The short sides of a robot stand sway when the robot swings. Each gets one diagonal between its two legs, 600 a year in all.

The legs' facing surfaces are vertical and 860 mm apart. They are 120 mm wide on one short side of the stand and 60 mm on the other, with corners rounded to 20 and 16 mm, which leaves 80 and 28 mm flat. With heights from the floor, the diagonal's centreline meets one leg at 95 mm and the other at 505 mm. A horizontal rail above has its underside at 550 mm, and the foot plates' tops are at 20 mm. Leave room to weld round both ends.

A crash into the robot's turning stop puts 20 kN of shear, in either direction, into this side of the stand. Stiffness matters more than strength, because sway spoils where the robot puts things down.

The diagonal rises 410 mm over 860 mm, so it leans 25.5° and carries 20 / cos 25.5° = 22 kN, in tension or compression.

S235 square hollow section, 50 mm with a 6 mm wall, has about 960 mm² of metal. That is 23 MPa, a tenth of yield, and the bar is too stocky to buckle under such a load. The spare strength is there for stiffness: over 953 mm the bar changes length by only 0.1 mm under the full load. A flat bar of the same area would buckle far sooner when the shear reverses.

Both ends are sawn 25.5° off square, so that they lie flat on the vertical legs and need no gusset. On the 60 mm legs only the middle 28 mm touches: the bar's sides stand over the rounded corners, up to 4.4 mm clear, and the weld there must fill that gap. Each cut end is 55 mm high. That leaves 17 mm below the rail and 47 mm above the foot plate for the weld. The ends are parallel, so the bar fits either way round.

The model, in CadQuery:

```python
"""Cross brace, drawn along z with its middle at the origin; in the stand it leans 25.5 degrees from level."""

import math
import cadquery as cq

TABLE_HALF = 550
LEG_DEPTH = 120
RAIL = 50
RAIL_WALL = 6
LEG_Y = TABLE_HALF - LEG_DEPTH / 2
BRACE_Z = (95, 505)  # each side has a diagonal under its rail, which keeps the table's twist above 20 Hz with the loaded arm stretched out

rail_length = 2 * LEG_Y - LEG_DEPTH
rise = BRACE_Z[1] - BRACE_Z[0]
length = math.hypot(rise, rail_length)
sawn_length = length + 2 * RAIL
bore = RAIL - 2 * RAIL_WALL

# A sawn length of hollow section, along z about the origin
inside = cq.Workplane("XY").box(bore, bore, sawn_length).edges("|Z").fillet(RAIL_WALL)
tube = cq.Workplane("XY").box(RAIL, RAIL, sawn_length).edges("|Z").fillet(2 * RAIL_WALL).cut(inside)

# Both ends are mitred to stand upright against the legs
skew = RAIL * rise / rail_length
mitred = (
    cq.Workplane("XZ")
    .polyline([
        (-RAIL, -length / 2 - skew),
        (RAIL, -length / 2 + skew),
        (RAIL, length / 2 + skew),
        (-RAIL, length / 2 - skew),
    ])
    .close()
    .extrude(RAIL, both=True)
)

result = tube.intersect(mitred)
```
